Please design the collar that is fixed on the 400 V terminal rod of our oil-filled transformer. It has three jobs: pull up against the insulator when the top nuts are tightened, keep the rod from turning with them, and pass the current from the winding's connection into the rod.

Datum is the roof of the insulator's socket, on the rod's axis. The socket is a hexagon 33 mm across flats with 1.5 mm corner radii, 9 mm deep and open below. A 2 mm board washer lies between its roof and the collar. The rod is plain and 16 mm in diameter. From below, a nut presses a flat copper palm, 40 mm wide with a 17 mm hole, against the collar. The palm must not touch the porcelain.

Current is 455 A continuous and 11.4 kA for 2 s, in oil at up to 100 °C. We build 600 transformers a year with three such rods each.

Since the winding's current crosses this collar, I make it of copper. It is sawn from hexagon bar and drilled, so the flats that hold it need no milling. It is silver-brazed on the rod, and the two are then tinned together.

At 32 mm across flats it slips into the 33 mm socket and turns about 3° before it bears.

The height is 12 mm. Under the 2 mm washer, 7 mm of it sits in the socket and 5 mm stands out. It has to stand out, because the 40 mm palm is wider than the socket and would otherwise press on the porcelain.

The bore is 16.1 mm, which leaves 0.05 mm all round for the braze. The brazed area is π × 16 × 12 = 603 mm²: 455 / 603 = 0.75 A/mm² in service and 19 A/mm² in a short circuit. The palm bears on about 660 mm² of the hexagon's face, so that contact is loaded no harder.

The part in build123d (millimetres):

```python
"""LV rod collar. z = 0 is its lower face, on which the palm bears, 14 mm below the socket's roof; z points up, toward the roof."""

from build123d import *

PHASE = {"stem": 16, "hole": 45, "spigot": 43, "foot": 72, "waist": 44, "head": 30, "cap": 44, "cap_top": 78, "rod_top": 138, "collar": 32}
LV_COLLAR_H = 12
BRAZE_GAP = 0.1
ON_BASE = (Align.CENTER, Align.CENTER, Align.MIN)


def barrel(d, z0, z1, mode=Mode.ADD):
    """A round length on the z axis of the piece in hand."""
    with Locations((0, 0, min(z0, z1))):
        Cylinder(d / 2, abs(z1 - z0), align=ON_BASE, mode=mode)


def bore(d, z0, z1):
    barrel(d, z0, z1, Mode.SUBTRACT)


def hexagon(across_flats, z=0):
    with BuildSketch(Plane.XY.offset(z)) as sketch:
        RegularPolygon(across_flats / 2, 6, major_radius=False)
    return sketch.sketch


across_flats = PHASE["collar"]
stem = PHASE["stem"]
height = LV_COLLAR_H

with BuildPart() as collar:
    extrude(hexagon(across_flats), height)
    bore(stem + BRAZE_GAP, 0, height)

result = collar.part
```
